A tin drummer's right arm is a hollow bent limb with a claw hand that holds a drumstick. Design its outer shell. The datum is the shoulder axis and the inner face of the plate that closes the arm toward the body.

- The plate is 0.6 mm steel and follows the outline you choose. It must be held on without loose fasteners, from its body side.
- The stick is a close-wound coil, 1.9 mm inside. It points square to the plate, toward the body, 31.7 mm ahead of the shoulder and level with it. Its end starts 0.8 mm from the plate, and 3 mm of its length may be used to hold it.
- A retaining cap on the shoulder axis leans 5.5° from square to the plate, and the high edge of its end stands 5.22 mm outside the datum. The shell's wall must push it home at assembly and then stand clear.
- A 5 N push on the hand leaves no dent.
- Painted, indoors. 50,000 a year.

I draw the shell from 0.25 mm DC01 steel as a shallow tray, 5.1 mm deep on top of the plate. Its inner wall then stands 5.45 mm from the datum, 0.23 mm clear of the high edge of the leaning cap. The outer edge has a 1.2 mm radius, which suits the draw and the fingers.

The outline is three discs, of 7.4 mm radius at the shoulder, 6.3 at the elbow and 5.9 at the hand, joined by straight-sided limbs. Three tabs, 2 mm wide, run on from the side walls, pass through the plate and fold behind it.

A notch 3.2 mm wide makes the claw. The wall at its floor lies where the stick must stand, so it runs on as a tongue through the plate. The tongue is 2.0 mm wide, 0.1 mm more than the coil's bore, with 0.15 mm barbs that the turns sink behind. The stick needs no extra holder. The 5 N push is to be tested.

CAD program (CadQuery, mm):

```python
"""Right arm."""

from math import atan2, cos, degrees, radians, sin, tan
import cadquery as cq

TIN = 0.25
TAB_W, TAB_LEG, TAB_TIP = 2.0, 1.3, 0.5
ARM_H = 5.1
ARM_R = 1.2
ARM_PLATE = 0.6
SHOULDER_R, ELBOW, ELBOW_R, HAND, HAND_R = 7.4, (-17.9, -10.4), 6.3, (-28.5, -1.7), 5.9
UPPER_ARM = [(-4.0, -2.4), (-16.0, -6.2), (-14.0, -14.2), (1.5, -6.6)]
FOREARM_W, CROOK_R = 9.0, 0.8
CLAW_ANGLE, CLAW_FLOOR, CLAW_W, CLAW_FLARE, CLAW_R, CLAW_FLOOR_R = 27.0, 3.7, 3.2, 42.0, 1.5, 0.5
COIL_D = 2.6
COIL_WIRE = 0.35
COIL_START = 0.8
COIL_GRIP = 3.0
TONGUE_LEAD, TONGUE_PRESS, BARB_H, BARB_L = 0.4, 0.1, 0.15, 0.5  # the coil's turns sink in behind the barbs


def polar(r, angle, centre=(0, 0)):
    return centre[0] + r * cos(radians(angle)), centre[1] + r * sin(radians(angle))


def bearing(a, b):
    return degrees(atan2(b[1] - a[1], b[0] - a[0]))


def tab(grip, t=TIN, width=TAB_W):
    """A tab that passes through grip and is folded over behind it."""
    r = t / 2
    bend = r + t
    return (
        cq.Workplane("XZ")
        .moveTo(t + TAB_LEG, grip + t)
        .lineTo(-t / 2 + bend, grip + t)
        .tangentArcPoint((-t / 2, grip + t - bend), relative=False)
        .lineTo(-t / 2, -t)
        .lineTo(t / 2, -t)
        .lineTo(t / 2, grip - r)
        .tangentArcPoint((t / 2 + r, grip), relative=False)
        .lineTo(t + TAB_LEG, grip)
        .close()
        .extrude(width / 2, both=True)
        .faces(">X")
        .edges("|Z")
        .fillet(TAB_TIP)
    )


CLAW = cq.Location((*HAND, 0), (0, 0, 1), 180 - CLAW_ANGLE)


def wall_seat(a, b, share):
    """A tab on the straight wall from a to b, which has the arm on its left."""
    a, b = cq.Vector(*a), cq.Vector(*b)
    way = (b - a).normalized()
    inward = cq.Vector(-way.y, way.x, 0)
    root = a + (b - a) * share + inward * (TIN / 2) + cq.Vector(0, 0, ARM_PLATE)
    return cq.Location(cq.Plane(origin=root, xDir=inward, normal=(0, 0, -1)))


FOREARM_EDGE = [polar(FOREARM_W / 2, bearing(HAND, ELBOW) - 90, point) for point in (HAND, ELBOW)]
ARM_TABS = [
    wall_seat(*UPPER_ARM[:2], 0.55),
    wall_seat(*FOREARM_EDGE, 0.48),
    wall_seat((SHOULDER_R, -1), (SHOULDER_R, 1), 0.5) * cq.Location((TAB_W**2 / SHOULDER_R / 16, 0, 0)),
]

forearm = cq.Vector(*ELBOW) - cq.Vector(*HAND)
outline = (
    cq.Sketch()
    .circle(SHOULDER_R)
    .push([ELBOW])
    .circle(ELBOW_R)
    .reset()
    .push([HAND])
    .circle(HAND_R)
    .reset()
    .polygon([*UPPER_ARM, UPPER_ARM[0]])
    .push([((HAND[0] + ELBOW[0]) / 2, (HAND[1] + ELBOW[1]) / 2)])
    .rect(forearm.Length, FOREARM_W, angle=bearing(HAND, ELBOW))
    .reset()
    .clean()
    .vertices()
    .fillet(CROOK_R)
    .reset()
)

# notch of the claw
jaw = CLAW_W / 2 + HAND_R * tan(radians(CLAW_FLARE))
notch = (
    cq.Workplane("XY")
    .polyline([
        (CLAW_FLOOR, CLAW_W / 2),
        (CLAW_FLOOR, -CLAW_W / 2),
        (CLAW_FLOOR + HAND_R, -jaw),
        (CLAW_FLOOR + HAND_R, jaw),
    ])
    .close()
    .extrude(2 * ARM_H)
    .edges("|Z and <X")
    .fillet(CLAW_FLOOR_R)
)
mouth = cq.Vector(*(CLAW * cq.Location((2 * HAND_R, 0, 0))).toTuple()[0])
blank = (
    cq.Workplane("XY", origin=(0, 0, ARM_PLATE))
    .placeSketch(outline)
    .extrude(ARM_H)
    .cut(cq.Workplane(obj=notch.val().moved(CLAW)))
    .edges("|Z")
    .sort(lambda e: (e.Center() - mouth).Length)[:2]
    .fillet(CLAW_R)
)

hollow = (
    blank.faces("<Z")
    .wires()
    .toPending()
    .offset2D(-TIN)
    .extrude(ARM_H - TIN, combine=False)
    .faces(">Z")
    .edges()
    .fillet(ARM_R - TIN)
)
arm = blank.faces(">Z").edges().fillet(ARM_R).cut(hollow)

for at in ARM_TABS:
    arm = arm.union(cq.Workplane(obj=tab(ARM_PLATE).val().moved(at)))

# tongue that carries the stick
grip, root = (COIL_D + TONGUE_PRESS) / 2 - COIL_WIRE, (CLAW_W - CLAW_FLOOR_R) / 2
start, end = ARM_PLATE + COIL_START, ARM_PLATE + COIL_START + COIL_GRIP
barbs = [
    (grip - depth, start + k * BARB_L + ramp)
    for k in (0.5, 2.5)
    for depth, ramp in ((0, 0), (BARB_H, BARB_L), (0, BARB_L))
]
half = [
    (root, -TIN),
    (root, ARM_PLATE),
    (grip, start),
    *barbs,
    (grip, end - TONGUE_LEAD),
    (grip - TONGUE_LEAD, end),
]
tongue = (
    cq.Workplane(cq.Plane(origin=(CLAW_FLOOR - TIN / 2, 0, ARM_PLATE), xDir=(0, 1, 0), normal=(-1, 0, 0)))
    .polyline(half + [(-u, v) for u, v in reversed(half)])
    .close()
    .extrude(TIN / 2, both=True)
)
arm = arm.union(cq.Workplane(obj=tongue.val().moved(CLAW)))

result = arm.mirror("XY")
```
